Design the piece that holds one motor of a small quadcopter and also serves as its landing foot. Heights are from the floor, radii from the motor axis.

- Arm: a 2 mm plate, underside at 9.8 mm, with a 9.5 mm hole in a ring of 12.2 mm outside diameter. The piece must fix itself there without screws.
- Guard: it leaves 11.4 mm diameter free above the ring and 11.6 mm just below. Its collar stands close round the motor up to 15 mm.
- Motor: a can of 8 x 20 mm, front face at 21.6 mm. Its plastic rear cap lies 0.4 mm inside the can's rim and can be pushed out when a propeller is pressed on, so it needs backing. Two 0.8 mm leads leave the rear and go off to one side.

A customer pulls the motor out by hand, so leave at least 6 mm of it showing. A hard landing puts up to 62 N on one foot. Volume: 120,000 a year.

I mould the cup in PA6, because it must spring into the arm and take knocks.

It enters the hole from below. A slot on one side and a slit on the other divide the upper part into halves, which spring in to let 0.4 mm barbs pass. The barbs' slope runs down to 9.3 mm at the top, 0.2 mm less than the hole, so a straight push springs the halves in. A top end of 9.6 mm, 0.1 mm more than the hole, would stop at the plate until the halves were pinched in. With the motor in place they can move only about 0.1 mm, so the barbs stay locked. An 11 mm shoulder under the arm takes the landing: 62 N on about 22 mm² is 2.8 MPa.

Four crush ribs grip the can. They end at 8.5 mm, below the arm, where the walls can still give to a thumb's push.

A 2 mm post backs the rear cap and holds the can's rim 0.1 mm off the cup's floor. The leads pass round the post and out through the 2 mm slot, above a closed 0.7 mm sole. A fender on each side shields them. The cup ends at 14.2 mm, inside the guard's collar. Above the collar, 6.6 mm of motor is left to hold.

CAD program (CadQuery, mm):

```python
"""Motor cup. Holds the motor and is the foot. It snaps into the eye from below, and the motor then backs its barbs. The leads leave toward +y."""

import math
import cadquery as cq

DRAFT, FINE_DRAFT = 1, 0.6
GRIP = 0.1  # interference of a seat that a barb, hook or flange also holds
CRUSH, RIB_R, RIB_PLAY = 0.3, 0.4, 0.15  # a seat that friction alone holds: its ribs' interference, their radius, the play between them
MOTOR_D = 8
BRUSH_CAP_SUNK = 0.4  # inside the rim of the can
CUP_D, CUP_FLOOR, CUP_TOP, CUP_ROUND = 9.5, 1.5, 14.2, 2
CUP_WINDOW_W, CUP_WINDOW_H, CUP_WINDOW_Z = 2, 6, 5.6
CUP_SHOULDER_D, CUP_SHOULDER_T, CUP_BARB, CUP_SLIT = 11, 0.8, 0.4, 1  # the shoulder takes the landing; the two halves spring in to pass the eye
CUP_RIBS_L, CUP_CRUSH = 7, 0.12  # below the eye, where the halves can give: a thumb pushes the motor in
CUP_SOLE, LEAD_POCKET_D, LEAD_SLOT = 0.7, 6, 2  # the leads leave above a closed sole
FENDER_T, FENDER_REACH, FENDER_H = 0.7, 7, 4.5  # a rib each side of them
CUP_POST_D, CAN_LIFT = 2, 0.1  # the motor stands on its brush cap, clear of the floor: the post backs the cap when a propeller is pressed on
FRAME_Z = 9.8
FRAME_T = 2
FRAME_TOP = FRAME_Z + FRAME_T


def lean(height, angle=DRAFT):
    return height * math.tan(math.radians(angle))


def ribbed_bore(d, depth, ribs, crush=CRUSH, rib=RIB_R, play=RIB_PLAY, flare=0.1):
    """The hole for a pin of diameter d, from its mouth at z = 0 upward, with crush ribs and a lead-in"""
    crush_ribs = cq.Workplane("XY").polarArray((d - crush) / 2 + rib, 45, 360, ribs).circle(rib).extrude(depth)
    lead_in = cq.Solid.makeCone((d + play) / 2 + flare, (d - crush) / 2 - 0.05, 0.6)
    return cq.Workplane("XY").circle((d + play) / 2).extrude(depth).cut(crush_ribs).union(cq.Workplane(obj=lead_in))


outer, bore = (CUP_D + GRIP) / 2, (MOTOR_D + RIB_PLAY) / 2
head = (
    cq.Workplane("XZ")
    .polyline([(0, FRAME_TOP), (outer, FRAME_TOP), (CUP_D / 2 + CUP_BARB, FRAME_TOP + 0.1), (CUP_D / 2 + CUP_BARB, FRAME_TOP + 0.8), (CUP_D / 2 - 0.1, CUP_TOP), (0, CUP_TOP)])  # the top end is smaller than the eye, to lead in
    .close()
    .revolve(360, (0, 0, 0), (0, 1, 0))
    .intersect(cq.Workplane("XY").slot2D(CUP_D + 2 * CUP_BARB + GRIP, CUP_D).extrude(CUP_TOP))
)
shoulder = cq.Workplane("XY", origin=(0, 0, FRAME_Z)).circle(CUP_SHOULDER_D / 2).extrude(-CUP_SHOULDER_T)
fender = (
    cq.Workplane("YZ")
    .polyline([(0, 0), (FENDER_REACH, 0.1), (FENDER_REACH, FENDER_H), (bore, CUP_FLOOR + CUP_RIBS_L - 1)])
    .close()
    .extrude(LEAD_SLOT / 2 + FENDER_T, both=True)
    .edges("|X").edges(cq.selectors.NearestToPointSelector((0, FENDER_REACH, 0.1))).fillet(0.6)
    .edges("|X").edges(cq.selectors.NearestToPointSelector((0, FENDER_REACH, FENDER_H))).fillet(1.5)
)
cup = (
    cq.Workplane("XY").circle(outer).extrude(FRAME_TOP)
    .faces("<Z").edges().fillet(CUP_ROUND)
    .union(head)
    .union(shoulder)
    .union(fender)
)

# the motor's seat
ribs_top = CUP_FLOOR + CUP_RIBS_L
upper_bore = cq.Solid.makeCone(bore, bore + lean(CUP_TOP - ribs_top, FINE_DRAFT), CUP_TOP - ribs_top, cq.Vector(0, 0, ribs_top))
seat = ribbed_bore(MOTOR_D, CUP_RIBS_L, 4, crush=CUP_CRUSH, flare=0).rotate((0, 0, 0), (1, 0, 0), 180).translate((0, 0, ribs_top))
cup = cup.cut(cq.Workplane(obj=upper_bore)).cut(seat)

# the way out for the leads, and the post
sole = cq.Workplane("XY", origin=(0, 0, CUP_SOLE))
post = CUP_FLOOR + CAN_LIFT + BRUSH_CAP_SUNK - CUP_SOLE
cup = (
    cup.cut(sole.circle(LEAD_POCKET_D / 2).extrude(CUP_FLOOR - CUP_SOLE))
    .cut(sole.box(LEAD_SLOT, CUP_D, CUP_TOP, centered=(True, False, False)))
    .union(cq.Workplane(obj=cq.Solid.makeCone(CUP_POST_D / 2 + lean(post), CUP_POST_D / 2, post, cq.Vector(0, 0, CUP_SOLE))))
)

# the window and the slit above it
window = cq.Workplane("XZ", origin=(0, 0, CUP_WINDOW_Z))
cup = (
    cup.cut(window.slot2D(CUP_WINDOW_H, CUP_WINDOW_W, 90).extrude(CUP_D))
    .cut(window.rect(CUP_SLIT, CUP_TOP, centered=(True, False)).extrude(CUP_D))
)

result = cup
```
